- One of two posts that hold a servomotor's plate above a robot arm's cast frame. 800 a year.
- Datum: motor axis; frame seat z = 0; the belt pulls along x.
- Frame: a milled strip 72 x 12 mm for each post, centred at y = ±49. It can be drilled from below.
- Motor plate: 8 mm thick, underside at z = 97. It has to slide 6 mm along x to tension the belt, then be held fast.
- Another belt runs between motor and posts, out to y = ±40.5.
- Load: up to 300 N of belt pull, 123 mm above the seat.
- Up to 30 W from motor and brake must flow to the frame through the two posts, with less than 25 K between plate and frame.

Heat sets the section here, not strength. Two bars of 60 x 10 mm in 6061 conduct 167 x 0.0012 / 0.097 = 2.1 W/K, so 30 W costs about 15 K before joint losses. Steel posts of that size would conduct less than a third as much.

The bar stands with its 60 mm along the belt's pull. At the foot, 300 N x 123 mm over two posts gives 3 MPa, and the belt's line moves less than 0.01 mm. Its 10 mm thickness fits the strip and leaves 3.5 mm to the passing belt.

Stock flat bar needs only sawing, facing to 97 mm and tapping. Each end has two M5 threads, 48 mm apart and 14 mm deep: the lower pair takes screws through the frame, the upper pair clamps the sliding plate.

CAD program (FreeCAD, mm):

```python
"""Lift post. The origin is the middle of its foot, which stands at y = 49 or -49 from the motor axis."""

import math
import FreeCAD as App
import Part
from FreeCAD import Vector

PITCH = {3: 0.5, 4: 0.7, 5: 0.8, 6: 1, 8: 1.25, 10: 1.5}
POST_GRID = (48, 98)
LIFT_POST = 97
POST_W = 60
POST_T = 10
POST_THREAD = 14


def spokes(d, angles, at=(0, 0)):
    return [(at[0] + d / 2 * math.cos(math.radians(a)), at[1] + d / 2 * math.sin(math.radians(a))) for a in angles]


def holes(shape, points, z, d, depth):
    """Plain holes down from z; a negative depth goes up."""
    direction = Vector(0, 0, -1 if depth > 0 else 1)
    for x, y in points:
        shape = shape.cut(Part.makeCylinder(d / 2, abs(depth), Vector(x, y, z), direction))
    return shape


def pilot_depth(size, depth):
    return abs(depth) + 3 * PITCH[size]


def tapped(shape, points, z, size, depth):
    """Blind threads, drilled three pitches deeper."""
    shape = holes(shape, points, z, size - PITCH[size], pilot_depth(size, depth) * depth / abs(depth))
    return holes(shape, points, z, size, depth)


POST_HOLES = spokes(POST_GRID[0], (0, 180))
length = LIFT_POST

post = Part.makeBox(POST_W, POST_T, length, Vector(-POST_W / 2, -POST_T / 2, 0))
post = tapped(post, POST_HOLES, length, 5, POST_THREAD)
post = tapped(post, POST_HOLES, 0, 5, -POST_THREAD)

result = post
Part.show(result)
```
